- The handle at each end of a bun rack that is lifted off a hot toaster by hand. 600,000 a year.
- Datum: the middle of the end wire of the rack's loop; x points outward.
- The loop is 2.5 mm chromed steel wire. Its end runs along y, turns through corners of 4 mm radius, and continues inward at y = ±10.
- The grip goes on from outside, by hand, without tools or loose fasteners, and must not pull off or swing.
- Load: up to 4 N, if rack and buns are lifted by one end.
- Warm air from the toaster's slots, which end 49 mm inward of the wire.
- Fingers need a comfortable hold.

The grip has to insulate, spring over a wire and survive warmth, which suits unfilled PA6. It is moulded, with a slide between its jaws and a pin below the catch.

A barrel 28 mm wide and 9 mm thick covers the loop's end and both corners. Its slot is 2.42 mm high for a 2.5 mm wire, so it pinches lightly, and because the slot also takes the two inward wires, the grip can't swing.

Two slits free a tongue 6 mm wide, whose tooth closes behind the wire and reaches 0.8 mm past its centre. To pass the wire, the tooth lifts about 2 mm. The tongue bends mainly over the 8.5 mm beside its root, where it is 1.4 mm thick, so the strain is about 2%, once, at assembly.

For the fingers, a tab 24 mm wide runs out to 30 mm from the wire and thins from 4.5 to 1.4 mm at its rim.

The part in CadQuery (millimetres):

```python
"""Rack grip. A barrel whose jaws grip the loop, and a tapering tab; the loop's end lies on the y axis."""

import cadquery as cq

WIRE = 2.5
GRIP_D, GRIP_W, GRIP_L, JAW_GAP = 9, 28, 30, WIRE - 0.08
CATCH_ROOT, CATCH_W, CATCH_UNDER, TOOTH = 13, 6, 0.85, 0.8


def lens(length, width, thick, taper):
    """A pad with round ends that thins toward its rim over the last taper millimetres."""
    rim, top = width / 2, thick / 2
    half = [(rim, -0.7), (rim, 0.7), (rim - taper, top)]
    straight = (length - width) / 2
    middle = (
        cq.Workplane("YZ")
        .polyline([(rim - taper, -top)] + half + [(taper - rim, top), (-rim, 0.7), (-rim, -0.7), (taper - rim, -top)])
        .close()
        .extrude(straight, both=True)
    )
    end = (
        cq.Workplane("YZ")
        .polyline([(0, -top), (rim - taper, -top)] + half + [(0, top)])
        .close()
        .revolve(180, (0, 0), (0, 1))
        .translate((-straight, 0, 0))
    )
    pad = middle.union(end).union(end.mirror("YZ"))
    return pad.faces("|Z").edges().fillet(3 * taper)


r = GRIP_D / 2
barrel = (
    cq.Workplane("XZ")
    .circle(r)
    .extrude(GRIP_W / 2, both=True)
    .union(
        cq.Workplane("XZ")
        .polyline([(0, r), (-6.4, r - 0.6), (-6.5, 0), (-6.4, 0.6 - r), (0, -r)])
        .close()
        .extrude(GRIP_W / 2, both=True)
    )
    .intersect(cq.Workplane("YZ").slot2D(GRIP_W, GRIP_D + 0.2).extrude(GRIP_D, both=True))
)
tab = lens(GRIP_L + 6, GRIP_W - 4, 4.5, 8).translate((GRIP_L / 2 - 3, 0, 0))
jaws = cq.Workplane("XY", origin=(WIRE / 2 - GRIP_D / 2, 0, 0)).box(GRIP_D, GRIP_W, JAW_GAP)

# a window and two slits free a catch that closes behind the wire
window = cq.Workplane("XY", origin=(CATCH_ROOT - GRIP_L / 2, 0, JAW_GAP / 2 - GRIP_D / 2)).box(
    GRIP_L, CATCH_W + 2, GRIP_D
)
slits = (
    cq.Workplane("XY", origin=(CATCH_ROOT - GRIP_L / 2, 0, JAW_GAP / 2))
    .pushPoints([(0, -(CATCH_W + 1) / 2), (0, (CATCH_W + 1) / 2)])
    .box(GRIP_L, 1, GRIP_D)
)
tooth = (
    cq.Workplane("XZ")
    .polyline([(-WIRE / 2, JAW_GAP / 2), (-6, JAW_GAP / 2), (-2.2, -TOOTH), (-WIRE / 2, -TOOTH)])
    .close()
    .extrude(CATCH_W / 2, both=True)
)
under = (
    cq.Workplane("XZ")
    .polyline(
        [(WIRE / 2, JAW_GAP / 2), (WIRE / 2, CATCH_UNDER), (CATCH_ROOT, CATCH_UNDER), (CATCH_ROOT, JAW_GAP / 2)]
    )
    .close()
    .extrude(CATCH_W / 2, both=True)
)

result = barrel.union(tab).cut(jaws).cut(window).cut(slits).union(tooth).union(under)
```
